Two batteries sit in a tray that slides out of a robot. One piece should hold them down and reach back to carry the main fuse, the plug and the drawer's door.

Lengths count from the tray's front M5 nut, on the centreline; heights from the tray's seats. The rear M5 nut is at 234. The batteries' tops are 4 below the seats, with foam between. The fuse holder hangs underneath, on M4 screws at 254 and 316. The plug stands on top at 562.5, with M4 threads 12 before and behind its centre, and its leads come up from below. The door is at 591, leaning forward by 3 degrees, with two holes for M4 screws 8 either side of the centreline and 4 above the seats.

On its way out everything ahead of the plug passes under a beam 12 above the seats. The beam reaches from 430 to 490, and rocks from side to side by 5 degrees either way about a pivot 21 above its underside. A hand at the door may lift with 50 N. Five a year.

All these things lie on one line, so one straight bar can carry them: stock flat of 6061-T6, 30 x 8 and about 600 long, sawn, drilled in a jig and anodised. Eight high leaves 4 under the level beam, and 2.6 at the bar's edge when the beam is fully tilted. The tray's screws are countersunk so that nothing stands up there.

The lift at the door bends it most at the rear tray screw: 50 N x 357 mm = 18 N m. Taking the 11.6 countersink as if it went right through, 18.4 x 8² / 6 = 196 mm³ remains, which gives 91 MPa. The alloy yields at about 275.

The same lift bends the bar upward. Under the beam's rear edge, 256 behind that screw, it would rise by 50 x 256² x (3 x 357 - 256) / (6 x 69 000 x 1280) = 5.0 mm if that screw held it level. But the bar bends between the two tray screws as well, and the slope this gives it at the rear one adds 256 x 50 x 357 x 234 / (3 x 69 000 x 1280) = 4.0 mm. That makes 9 mm, against a gap of 4. So a lift of some 22 N as the drawer starts out, or 14 N with the beam fully tilted, already presses the bar against the beam. The beam then props the bar and the stress falls, and the flat top has nothing to catch, but it rubs and scuffs the anodising. Pulled without lifting, the drawer runs clear.

The rear end is sawn at the door's 3 degree lean, so the door bears flat, and two M4 threads 12 deep go into that end. The fuse's screws thread into the bar. The plug's screws pass through it, beside a 14 mm hole for the leads.

The part in FreeCAD (millimetres):

```python
"""Battery strap. It holds the batteries down, is their handle, and reaches back to the door with fuse and plug. It lies along y, about z = 0; the tray's front nut is at y = 5 and the tray's seats are at z = -4."""

import math
import FreeCAD as App
import Part
from FreeCAD import Vector

WALL = 3
DRAFT = 3
SKIRT_Z = 46
LEAN = math.tan(math.radians(DRAFT))
BODY_REAR = 605
PROFILE = 30
HALF = PROFILE / 2
RAIL_FRONT = 20
AXLE_Y, WHEELBASE, ROCKER_BAY = 90, 375, 87  # the bay lies between the two rear cross members
ROCKER_Y = AXLE_Y + WHEELBASE
MEMBER_YS = (RAIL_FRONT + HALF, ROCKER_Y - ROCKER_BAY / 2 - HALF, ROCKER_Y + ROCKER_BAY / 2 + HALF)
SHEET = 3
CLEAR = {3: 3.4, 4: 4.5, 5: 5.5, 6: 6.6, 8: 9}  # ISO 273 clearance holes
SINK_D = {5: 11.6, 6: 13.8}  # the ISO 10642 heads lie 0.2 under the face
BATTERY = (98, 151, 95)
BATTERY_Y = 122
TRAY_Z = 48
TRAY_BRIM = 24
TRAY_BOLT = 15
PAD_FOAM = 3
GRIP_FOAM = 6
FOAM_SQUEEZE = 2
TRAY_HALF = BATTERY[0] + GRIP_FOAM - FOAM_SQUEEZE  # to the inside of each end tab
BATTERY_Z = TRAY_Z + SHEET + PAD_FOAM
STRAP_W, STRAP_T, STRAP_Z = 30, 8, BATTERY_Z + BATTERY[2] + GRIP_FOAM - FOAM_SQUEEZE  # stock flat
DOOR_SCREW_X = 8
DOOR_TAP = 12
PLUG = (30, 34, 25)
PLUG_SCREW = 12
PLUG_HOLE = 14
SOCKET_FACE = MEMBER_YS[2] + 26
PLUG_Y = SOCKET_FACE + 1 + PLUG[1] / 2
FUSE_EARS = 62
FUSE_Y = 290
PANEL_Z = 248


def seat(at, out):
    """A place on a face: z points out of it."""
    return App.Placement(at, App.Rotation(Vector(0, 0, 1), out))


DOOR_OUT = Vector(0, math.cos(math.radians(DRAFT)), math.sin(math.radians(DRAFT)))
DOOR_ORIGIN = Vector(0, BODY_REAR - LEAN * (PANEL_Z - SKIRT_Z), PANEL_Z) - DOOR_OUT * WALL

TAP_DRILL = {4: 3.3, 5: 4.2, 6: 5, 8: 6.8}
PITCH = {3: 0.5, 4: 0.7, 5: 0.8, 6: 1, 8: 1.25}


def tapped_hole(d, depth):
    """A blind thread down from z = 0, with its drilled run-out and the drill's point."""
    r, floor = TAP_DRILL[d] / 2, -depth - 3 * PITCH[d]
    point = r / math.tan(math.radians(59))
    thread = Part.makeCylinder(d / 2, depth, Vector(0, 0, -depth))
    run_out = Part.makeCylinder(r, -depth - floor, Vector(0, 0, floor))
    tip = Part.makeCone(0, r, point, Vector(0, 0, floor - point))
    return thread.multiFuse([run_out, tip]).removeSplitter()


STRAP_MID = STRAP_Z + STRAP_T / 2
STRAP_END = DOOR_ORIGIN.y + LEAN * (DOOR_ORIGIN.z - STRAP_MID)
STRAP_FRONT = BATTERY_Y - TRAY_HALF - TRAY_BRIM
STRAP_BOLT_YS = [BATTERY_Y + s * (TRAY_HALF + TRAY_BOLT) for s in (-1, 1)]
FUSE_SCREW_YS, PLUG_SCREW_YS = ([y + s * half for s in (-1, 1)] for y, half in ((FUSE_Y, FUSE_EARS / 2), (PLUG_Y, PLUG_SCREW)))
DOOR_SEATS = [seat(Vector(s * DOOR_SCREW_X, STRAP_END, 0), DOOR_OUT) for s in (1, -1)]

half = STRAP_T / 2
side = [(STRAP_FRONT, -half), (STRAP_END + LEAN * half, -half), (STRAP_END - LEAN * half, half), (STRAP_FRONT, half)]
points = [Vector(-STRAP_W / 2, y, z) for y, z in side]
strap = Part.Face(Part.makePolygon(points + points[:1])).extrude(Vector(STRAP_W, 0, 0))

sink = SINK_D[5] / 2
for y in STRAP_BOLT_YS:
    strap = strap.cut(Part.makeCone(0, sink, sink, Vector(0, y, half - sink)))
for diameter, ys in ((CLEAR[5], STRAP_BOLT_YS), (4, FUSE_SCREW_YS), (CLEAR[4], PLUG_SCREW_YS), (PLUG_HOLE, [PLUG_Y])):
    for y in ys:
        strap = strap.cut(Part.makeCylinder(diameter / 2, STRAP_T + 2, Vector(0, y, -half - 1)))
for place in DOOR_SEATS:
    strap = strap.cut(tapped_hole(4, DOOR_TAP).transformed(place.toMatrix()))

result = strap
Part.show(result)
```
